A robot's arm must unbolt from its shoulder and return to exactly the same angle. This piece closes the end of the shoulder beam and meets the arm's steel block.

Datum: the beam's axis, at its end.
- Beam, welded on: 50 mm wide, 25 mm high, 2 mm wall.
- Arm block: M6 threads 21 mm above and below the axis, and 6 mm dowels 5 mm above and 35 mm below it, standing 4 mm proud. Screws come from the beam's side; their heads are 10 mm across.
- Everything must pass a 78 mm round opening in the arm's cover, centred 7 mm below the axis.

Someone leaning on the tray brings 125 N m about the beam's axis and 300 N downward. Indoors, 300 a year.

The moment turns the joint in its own plane, so the dowels take it and the screws only clamp. At 40 mm apart each dowel sees 125/0.04 = 3.1 kN, which over 6 × 4 mm is 130 MPa on the hole's wall. A 5 mm plate covers the full 4 mm of dowel, and S235 is enough and welds well.

The outline is a 72 mm disc centred 7 mm below the beam's axis. It passes the opening with 3 mm to spare all round. The screws, in 6.6 mm holes, lie above and below the beam, 3.5 mm from head to tube for the weld.

Welding would pull finished dowel holes out of place. The disc is therefore laser cut without them. After welding it is screwed to its own arm block, drilled and reamed together with it, then eased to 6.02 mm so that the arm slips on.

The part in OpenSCAD (millimetres):

```openscad
// Shoulder flange.

$fn = 96;

flange_t = 5;
flange_screws = [21, -21];
flange_dowels = [5, -35];  // the dowels carry the tray's moment
flange_ends = [29, -43];
clear_6 = 6.6;
dowel_slip = 6.02;
eps = 0.01;

// Holes that go down through the flange at each y.
module bore(d, ys)
    for (y = ys)
        translate([0, y, -eps])
            cylinder(d = d, h = flange_t + 2 * eps);

difference() {
    translate([0, (flange_ends[0] + flange_ends[1]) / 2, 0])
        cylinder(d = flange_ends[0] - flange_ends[1], h = flange_t, $fn = 192);
    bore(clear_6, flange_screws);
    bore(dowel_slip, flange_dowels);
}
```
